We need the foot under each corner post of a robot's welded pedestal. The post is 100 x 100 mm box tube. Take its outer corner as datum: the post covers x and y from −100 to 0. A rail runs inward from each of its two inner faces, with its underside 20 mm above the floor. You may go up to 175 mm beyond the post's outer faces.

The floor is concrete and takes M16 bonded anchors with 38 mm washers, which must be reachable with a socket. In the worst emergency stop one post lifts with 17 kN at its centre. The hall is indoors and oily, and fitters kneel beside these feet. We build 1,200 a year.

The foot has to spread a 17 kN pull into anchors that can only stand outside the post. I make it a flat 220 mm square of S235, cut by laser and centred on the post's outer corner, so half its width stands clear of the tube on two sides.

Three 18 mm holes take the anchors: one in the outer corner at (70, 70), and one beside each outer face at (−75, 70) and (70, −75). A 38 mm washer there stays 51 mm off the post.

Thickness comes from uplift. The post's centre is 67 mm inside the line through the two side anchors. Across that line 265 mm of plate is left beside the holes, so 15 mm gives 17,000 × 67 / (265 × 15² / 6) = 115 MPa. At 10 mm it would be 258 MPa, past yield. 15 mm also leaves 5 mm under the rails.

Corners have a 10 mm radius and the outline is chamfered 0.4 mm, for the fitters' hands.

CAD program (OpenSCAD, mm):

```openscad
// Foot plate.

$fn = 96;
eps = 0.01;

EDGE_BREAK = 0.4;  // on cut edges that a hand meets
FOOT = 220;
FOOT_T = 15;
FOOT_R = 10;
ANCHOR_SPOTS = [[70, 70], [-75, 70], [70, -75]];
ANCHOR_D = 18;

// The outline is chamfered on both faces, without the screw holes.
module foot_blank() {
    at = FOOT / 2 - FOOT_R;
    hull()
        for (x = [-at, at], y = [-at, at])
            translate([x, y, 0]) {
                cylinder(r = FOOT_R - EDGE_BREAK, h = FOOT_T);
                translate([0, 0, EDGE_BREAK])
                    cylinder(r = FOOT_R, h = FOOT_T - 2 * EDGE_BREAK);
            }
}

module foot_plate() {
    difference() {
        foot_blank();
        for (at = ANCHOR_SPOTS)
            translate([at.x, at.y, -eps])
                cylinder(d = ANCHOR_D, h = FOOT_T + 2 * eps);
    }
}

foot_plate();
```
